- Low weight that helps a pool cleaner land on its sole: at least 45 g on each side.
- Datum: floor under the cleaner's centre; x forward, y to the left, z up, mm.
- Rests on a plastic foot at z 32.2. Ribs press down on it from above at z 38.2, round two bosses 7.4 across.
- Bosses on the left at (16, 42) and (60, 39); on the right at (16, -42) and (60, -39).
- Room on the left: x 6 to 73, y 26 to 56; the right is its reflection.
- Jolted six times a second; must not rattle.
- Lies in chlorinated or salt water.
- 40,000 a year, two in each cleaner.

The height is fixed at 6 mm between foot and ribs, so the weight must come from plan area and density. A zinc plate of 60 x 24 mm, less its holes, has about 7.9 cm³. At 6.7 g/cm³ that is 53 g.

Two holes, 8 mm at their narrowest, drop over the bosses with 0.3 mm a side and fix its place. The ribs clamp it, so it needs no screws of its own. For that it is cast 6.1 mm thick, 0.1 mm more than the gap. At 6 mm only the coat would be squeezed, some 0.07 mm on each face, and a casting 0.15 mm too thin would rattle. The extra 0.1 mm makes the squeeze about 0.24 mm with the coat.

At 40,000 a year it is die cast. The mould parts at half its thickness and the sides taper 3 degrees both ways. Turned over, the same piece therefore fits the bosses on the other side, and one mould does for both. The corners are rounded to 5 mm, which also helps the coat to cover them.

Zinc corrodes in pool water, so it is tumbled and powder coated. A chip in the coat would start corrosion, but the piece is shut away inside the hood.

The model, in CadQuery:

```python
"""Ballast, as it lies on the left. x and y are the brief's; z 0 is at half its thickness, 35.2 mm above the floor."""

import cadquery as cq

RUN = 0.3
BOSS_D = 7.4
SCREWS = [(x, side * y) for x, y in ((16, 42), (60, 39)) for side in (-1, 1)]
BALLAST_FROM, BALLAST_TO, BALLAST_Y, BALLAST_W, BALLAST_T, BALLAST_CORNER = 10, 70, 31, 24, 6.1, 5  # 0.1 thicker than the gap, so that the ribs clamp it

outline = cq.Sketch().rect(BALLAST_TO - BALLAST_FROM, BALLAST_W).vertices().fillet(BALLAST_CORNER).reset()

# the holes widen outwards, as the outline narrows
holes = (
    cq.Workplane("XY")
    .pushPoints([(x, y) for x, y in SCREWS if y > 0])
    .circle(BOSS_D / 2 + RUN)
    .extrude(BALLAST_T / 2, taper=-3)
)

ballast = (
    cq.Workplane("XY", origin=((BALLAST_FROM + BALLAST_TO) / 2, BALLAST_Y + BALLAST_W / 2, 0))
    .placeSketch(outline)
    .extrude(BALLAST_T / 2, taper=3)
    .cut(holes)
    .mirror("XY", union=True)
)

result = ballast
```
